This rod joins the piston of a small air cylinder to its tool plate. Take the plate's back face as zero and measure toward the piston, in mm.

- At 0 the rod bears on the plate. An M3 bolt enters it by 6.1 and is tightened to 1.4 N m; the rod must be held from turning meanwhile.
- With the cylinder home, a 6.0 guide bore and a rubber rod seal lie between 7.7 and 15.5. The rod slides 50 through them, and they are slipped on over the plate end.
- At 66.5 a magnet holder begins: bore 4.1, length 4.5.
- Then the piston: bore 4.0, length 4.5, with a 90° countersink 5.4 wide at its far end. Nothing may stand past 75.5.

The piston joint must not leak at 15 bar. At the end of the outstroke the moving mass pulls on it with about 300 N. Dusty air, 3,000 a year.

The rod comes out into dusty air at every stroke and then passes back through a seal, so it is stainless 304, turned at both ends and ground to 5.94 mm. That leaves 0.06 mm of play in the guide bore, and 0.05 once the bore is anodised.

The shoulder is at 66.5 mm. From there a 4.02 mm spigot runs 9 mm through the magnet holder and piston. It is a press fit in the piston's 4.0 bore, which seals the joint, and its end is staked into the countersink as a 5.4 head, flush at 75.5. A nut would need length that is not there. The spigot is the thinnest section: 300/12.7 = 24 MPa.

The plate end has an M3 thread 7.5 deep. Two flats, 5 across and 3 long, take a spanner. They run out in 30° ramps, and the end has a matching lead-in, so the rod seal climbs on without being cut.

CAD program (CadQuery, mm):

```python
"""Piston rod. The end that bears on the plate is z = 0. Before staking, the head's metal stands on the spigot's end."""

from math import radians, tan
import cadquery as cq

STROKE = 50
M3 = (3, 0.5)
THREAD_MOUTH = 0.5  # a tapped hole's countersink is this much wider than the thread
EDGE = 0.2
LEAD_IN = 0.3
LEAD_ANGLE = 30  # of the cones that a seal passes
RING_LAND = 1
RING_GROOVE_W = 1.1
RING_SINK = RING_LAND + RING_GROOVE_W
COVER_END_PLAY = 0.1  # lets the ring into its groove behind the longest cover
COVER_SINK = RING_SINK + COVER_END_PLAY
PLATE_GAP = 5.5  # to the body, when home
ROD_D, ROD_PLAY = 6, 0.06  # the collar's anodising takes 0.01 of the play
ROD_FLATS, ROD_FLATS_L = 5, 3
ROD_THREAD_DEPTH, ROD_DRILL_DEPTH = 7.5, 9.5
ROD_STAKE_STOCK = 0.28
SPIGOT_D, SPIGOT_PRESS, SPIGOT_HEAD_D = 4, 0.02, 5.4
PISTON_L = 6.5
PISTON_RECESS_DEPTH = 2  # takes the rod's staked end and the piston's bumper
HOLDER_FLANGE = 1.3
MAGNET_L = 3
MAGNET_END_PLAY = 0.2  # the hub takes the staking force, and the brittle magnet none
HOLDER_HUB_L = MAGNET_L + MAGNET_END_PLAY
HOLDER_L = HOLDER_FLANGE + HOLDER_HUB_L
COLLAR_L = 7.8
BUMPER_PROUD = 1
COLLAR_X = COVER_SINK + COLLAR_L  # inner face of the collar, which has the guide bore and the rod seal; from the body's front
HOLDER_X = COLLAR_X + BUMPER_PROUD + STROKE
ROD_L = PLATE_GAP + HOLDER_X
SPIGOT_L = HOLDER_L + PISTON_L - PISTON_RECESS_DEPTH


def lead(depth):
    """The length of a lead-in cone of that radial depth."""
    return depth / tan(radians(LEAD_ANGLE))


def tapped_hole(body, thread, depth, drilled):
    d, pitch = thread
    body = body.faces("<Z").workplane().cskHole(d, d + THREAD_MOUTH, 90, depth)
    return body.faces("<Z").workplane().hole(d - pitch, drilled)


staked = True

r, spigot, head = (ROD_D - ROD_PLAY) / 2, (SPIGOT_D + SPIGOT_PRESS) / 2, SPIGOT_HEAD_D / 2
end = ROD_L + SPIGOT_L + (0 if staked else ROD_STAKE_STOCK)
tip = [(spigot, end - head + spigot), (head, end)] if staked else [(spigot, end - EDGE), (spigot - EDGE, end)]
rod = (
    cq.Workplane("XZ")
    .polyline([(0, 0), (r - LEAD_IN, 0), (r, lead(LEAD_IN)), (r, ROD_L), (spigot, ROD_L), *tip, (0, end)])
    .close()
    .revolve(360, (0, 0, 0), (0, 1, 0))
)
rod = tapped_hole(rod, M3, ROD_THREAD_DEPTH, ROD_DRILL_DEPTH)

# Spanner flats, which run out in a ramp that the rod seal can climb
flat, out = ROD_FLATS / 2, ROD_D / 2
flat_cut = (
    cq.Workplane("YZ")
    .polyline([(flat, 0), (out, 0), (out, ROD_FLATS_L + lead(out - flat)), (flat, ROD_FLATS_L)])
    .close()
    .extrude(out, both=True)
)
rod = rod.cut(flat_cut).cut(flat_cut.mirror("XZ"))

result = rod
```
